Two flat motor cables, each 25 mm wide and 2.5 mm thick, leave a coil on a robot's elbow lying one on the other, and must be held there while the coil winds and unwinds through ±170°. They lie on a fixed plastic jaw, 45 × 12 mm and 7 mm thick, with two 3.4 mm holes 18 mm to either side of its middle and room for M3 nuts behind. This part presses them onto the jaw without cutting into their jackets, however hard its screws are tightened; the pull is only a few newtons, and 300 are made a year.

The squeeze must come from the shape, not from the screwdriver. So the block rests on the jaw at both ends, and a groove between them sets the gap.

Two cables stack to 5.0 mm. The groove is 4.6 mm deep, which squeezes them by 0.4 mm in all, and 25.6 mm wide, which leaves 0.6 mm for their width. Where the cables enter and leave, the groove's roof is rounded by 1.5 mm so that no edge works into the jacket.

The outline follows the jaw, 45 × 12 mm. A height of 9 mm leaves 4.4 mm of material over the cables. Two 3.4 mm holes line up with the jaw's.

PA12 is tough and doesn't chafe the jackets. At 300 a year a mould wouldn't pay, so the clamp is printed from powder.

The part in FreeCAD (millimetres):

```python
"""Coil clamp."""

import FreeCAD as App
import Part
from FreeCAD import Vector

CLEARANCE = {3: 3.4, 4: 4.5, 5: 5.5, 6: 6.6, 8: 9, 10: 11, 16: 18}
GRIP = 0.4  # by which a clamp's grooves are smaller than its leads

FLAT_CABLE_T, FLAT_CABLE_W = 2.5, 25
COIL_CLAMP = (FLAT_CABLE_W + 20, 12, 9)

long, wide, high = COIL_CLAMP
clamp = Part.makeBox(long, wide, high, Vector(-long / 2, -wide / 2, 0))
corners = [e for e in clamp.Edges if abs(e.CenterOfMass.z - high / 2) < 1e-3]
clamp = clamp.makeFillet(2, corners)

# groove for the cables, with its mouths rounded
groove_w, groove_h = FLAT_CABLE_W + 0.6, 2 * FLAT_CABLE_T - GRIP
clamp = clamp.cut(Part.makeBox(groove_w, wide + 2, groove_h + 1, Vector(-groove_w / 2, -wide / 2 - 1, -1)))
mouths = [e for e in clamp.Edges
          if abs(e.CenterOfMass.z - groove_h) < 1e-3 and abs(abs(e.CenterOfMass.y) - wide / 2) < 1e-3]
clamp = clamp.makeFillet(1.5, mouths)

# clearance holes
for s in (-1, 1):
    clamp = clamp.cut(Part.makeCylinder(CLEARANCE[3] / 2, high + 2, Vector(s * (long / 2 - 4.5), 0, -1)))

result = clamp
Part.show(result)
```
